- Four of these hang the keel of an underwater vehicle below its waist frame, through the flooded space of the lower shell.
- Waist: two level 6 mm aluminium plates, their outer faces 76 mm apart, with 20.2 mm holes for the posts. Datum: the upper outer face.
- Keel: cross blocks 25 mm high whose tops lie 310 mm below the datum. They must unbolt from below, with M8 x 40 screws.
- The shell between has 24 mm holes for the posts.
- Load: the keel with its canister and thrusters weighs about 45 kg. The canister hangs close to the fore pair of posts, which bears about 30 kg of that. In handling it may swing at 2 g in any direction: 295 N sideways at each fore foot.
- Sea water to 100 m.
- 80 a year.

The sideways load decides the diameter. From the waist's lower face to the foot is 310 - 76 = 234 mm, so 295 N bends a fore post with 69 N m. In a 20 mm solid bar that is 88 MPa. 6061-T6 softened by welding yields at about 105 MPa, so the bar holds, with a sixth in hand. A 16 mm bar would see 172 MPa. The 20 mm bar also passes the shell's 24 mm holes.

Each post is 310 mm long, so it goes through both waist plates and is welded to each. Held at two levels, it is built in without gussets.

The foot is tapped M8, 20 mm deep. A 40 mm screw through the 25 mm block leaves 15 mm in the thread. The hole is blind. The rest is drawn bar as it comes, sawn square; extruded bar may run too thick for the plates' 20.2 mm holes.

The part in CadQuery (millimetres):

```python
"""Keel post. It passes through both waist plates, so that they bear the keel together.

z = 0 is the face of its foot, and z runs up; the datum, the waist's upper face, is at z = 310.
WAIST and KEEL_TOP are heights from the middle of the waist.
"""

import cadquery as cq

PITCH = {3: 0.5, 4: 0.7, 5: 0.8, 6: 1, 8: 1.25, 10: 1.5, 12: 1.5, 22: 1, 24: 2}  # ISO 261; coarse up to M10, fine from M12
WAIST = 38
KEEL_TOP = -272
POST_D = 20


def rod(d, length):
    return cq.Workplane("XY").circle(d / 2).extrude(length)


def tap(d, depth):
    """A blind thread, with three pitches of core hole under it."""
    return rod(d, depth).union(rod(d - PITCH[d], depth + 3 * PITCH[d]))


post = rod(POST_D, WAIST - KEEL_TOP).cut(tap(8, 20))

result = post
```
